After a motor's stator is wound, each slot still opens towards the spinning rotor. This part shuts it.
- Opening: 2.4 mm wide, 22 mm from the axis. From its edges the tooth tips slope outwards to 23 mm from the axis, where the slot is 6.1 mm wide.
- A 0.25 mm insulating film already lies on the underside of both tips, up to the opening.
- The coils begin 23.6 mm from the axis.
- Length to close: a 50 mm stack and a 1.6 mm insulator at each end.
- Pushed in lengthwise past finished coils, then varnished in place.
- Winding near 100 °C, class F insulation, 72 V.
- 240,000 a year.

The space is a shallow trough between the lined tooth tips and the coils. A solid strip would fill it badly, so I fold a film: a flat middle across the opening and a wing up each sloping tip. The wings lock it, since it cannot drop through a 2.4 mm gap when it is 5 mm wide.

Thickness is a balance. It has to be stiff enough to push in over 53.2 mm, yet stay under the copper. At 0.35 mm the wings' highest edges come to 23.4 mm from the axis, and the coils begin at 23.6 mm.

Each wing overlaps the liner's lip by more than 1 mm, so no straight path is left from wire to steel. The material is class F laminate, PET film between polyester fleeces, which takes up varnish and sets in place. It is folded in long lengths and cut.

The part in build123d (millimetres):

```python
"""Slot wedge. Pushed in over the liner's lips after winding, it shuts the slot"""

from math import cos, hypot, radians, tan
from build123d import *

SLOTS, SHEET, SHEETS = 12, 0.5, 100
STACK_L = SHEET * SHEETS
TOOTH_W = 6
SLOT_PITCH = 360 / SLOTS
SLOT_OPENING = 2.4
SLOT_LIP = 22
SLOT_TOP = 23
SLOT_R = 1
LINER_T, WEDGE_T, WEDGE_W = 0.25, 0.35, 5
INSULATOR_T = 1.6
LINER_L = STACK_L + 2 * INSULATOR_T


def slot_half_width(x):
    """Half the slot's width at x from the axis, between two parallel teeth."""
    half = radians(SLOT_PITCH / 2)
    return x * tan(half) - TOOTH_W / 2 / cos(half)


def under_tip(y, cover=0):
    """The point at y from the slot's middle on the underside of a tooth tip, or on a film of thickness cover that lies on it."""
    slope = (SLOT_TOP - SLOT_LIP) / (slot_half_width(SLOT_TOP) - SLOT_OPENING / 2)
    return SLOT_LIP + (y - SLOT_OPENING / 2) * slope + cover * hypot(1, slope), y


corners = [under_tip(width / 2, LINER_T) for width in (SLOT_OPENING, WEDGE_W)]
thickness = WEDGE_T
side = Side.RIGHT

with BuildPart() as film:
    with BuildSketch():
        with BuildLine():
            FilletPolyline(*[(x, -y) for x, y in reversed(corners)], *corners, radius=SLOT_R)
            offset(amount=thickness, side=side)
        make_face()
    extrude(amount=LINER_L)

result = film.part
```
